Water must be kept out where a signal lead enters the rear of a motor under a plastic cap, and five thin cores must not chafe on the metal edge below; 60,000 sets a year, at up to 90 °C with some oil about. Take the middle of the cap's foot as datum, x toward the lead's exit. The cap leaves an area of 18.2 x 21.2 mm and a height of 0.8 mm above the metal, and M2.5 screws pass at (5.4, -8.5) and (-5.4, 8.5). The cores go down through a 9 mm hole at (-2.5, 0) in metal about 4.7 mm thick. The lead's jacket, 5.5 mm thick, leaves at y 4.8 and 5.2 mm up, through an arch of 3.75 mm radius in the cap that is 4 mm long, from x 4 to 8.

Three jobs lie within 20 mm of each other: a flat seal, a cable seal and an edge guard. One moulding in nitrile, which bears oil and 90 °C, does all three, and none can be forgotten at assembly.

The flat part is a frame of 18 x 21 mm, 1 mm thick, so the cap squeezes it by a fifth. Its middle is open, to leave room for the cores. The screw holes are 2.6 mm wide, close round the screws.

The cable seal stands on the frame as an arch 4 mm long. It is 0.2 mm larger in radius than the cap's arch, and its bore of 5.3 mm is tighter than the jacket, so closing the cap presses it on both.

A bush with 0.9 mm of wall hangs 4.5 mm into the hole and leaves 7.2 mm for the cores. A tongue 9 mm wide ties it to the frame's rear edge.

The model, in CadQuery:

```python
"""Encoder grommet."""

import math
import cadquery as cq

M25 = 2.5
ENCODER_LEAD_AT, ENCODER_LEAD_HOLE_D = -93, 9  # the plug on the cores' ends passes through the hole before the bush goes in
CAP_WIDTH = 23
CAP_R = 1
CAP_SCREW_Y = 8.5
CAP_SKIRT = 0.9
CAP_BOSS_D = 5
CAP_DRAFT = 1
GASKET = 1
GASKET_RIM = 2.9
GROMMET_WALL = 1
GROMMET_LENGTH = 4
GROMMET_GRIP = 0.2
GROMMET_SET = 2
BUSH_WALL, BUSH_DEPTH = 0.9, 4.5  # the encoder's gasket lines the cores' way into the cover
ENCODER_CAP = dict(at=-90.5, length=20, screws=[(5.4, -1), (-5.4, 1)], lead=5.5, outlet=(4.8, 5.2))


def lean(depth, angle):
    return depth * math.tan(math.radians(angle))


def grommet_outline(cap, x, play=0):
    """The arch round the lead, seen along x."""
    (y, z), radius = cap["outlet"], cap["lead"] / 2 + GROMMET_WALL + play
    foot = radius + lean(z, 2 * CAP_DRAFT)
    return (
        cq.Workplane("YZ", origin=(x, 0, 0))
        .moveTo(y - foot, 0)
        .lineTo(y + foot, 0)
        .lineTo(y + radius, z)
        .threePointArc((y, z + radius), (y - radius, z))
        .close()
    )


cap = ENCODER_CAP

screws, length = [(x, side * CAP_SCREW_Y) for x, side in cap["screws"]], cap["length"]
front, bush = length / 2 - CAP_SKIRT - 0.1, (ENCODER_LEAD_AT - cap["at"], 0)

window = (
    cq.Workplane("XY")
    .rect(length - 2 * GASKET_RIM, CAP_WIDTH - 2 * GASKET_RIM)
    .extrude(GASKET)
    .edges("|Z")
    .fillet(CAP_R)
    .cut(cq.Workplane("XY").center(*bush).circle(ENCODER_LEAD_HOLE_D / 2).extrude(GASKET))
    .cut(
        cq.Workplane("XY")
        .box(length, ENCODER_LEAD_HOLE_D, GASKET, centered=(False, True, False))
        .translate((bush[0] - length, bush[1], 0))
    )
    .cut(cq.Workplane("XY").pushPoints(screws).circle(CAP_BOSS_D / 2 + 0.2).extrude(GASKET))
)

seal = (
    cq.Workplane("XY")
    .rect(2 * front, CAP_WIDTH - length + 2 * front)
    .extrude(GASKET)
    .edges("|Z")
    .fillet(CAP_R / 2)
    .cut(cq.Workplane("XY").pushPoints(screws).circle(M25 / 2 + 0.05).extrude(GASKET))
    .cut(window)
)

seal = seal.union(
    cq.Workplane("XY").center(*bush).circle(ENCODER_LEAD_HOLE_D / 2).extrude(-BUSH_DEPTH)
).cut(
    cq.Workplane("XY", origin=(0, 0, -BUSH_DEPTH))
    .center(*bush)
    .circle(ENCODER_LEAD_HOLE_D / 2 - BUSH_WALL)
    .extrude(BUSH_DEPTH + GASKET)
)

seal = seal.union(
    grommet_outline(cap, length / 2 - GROMMET_SET, GROMMET_GRIP).extrude(-GROMMET_LENGTH)
).cut(
    cq.Workplane("YZ").center(*cap["outlet"]).circle((cap["lead"] - GROMMET_GRIP) / 2).extrude(length)
)

result = seal
```
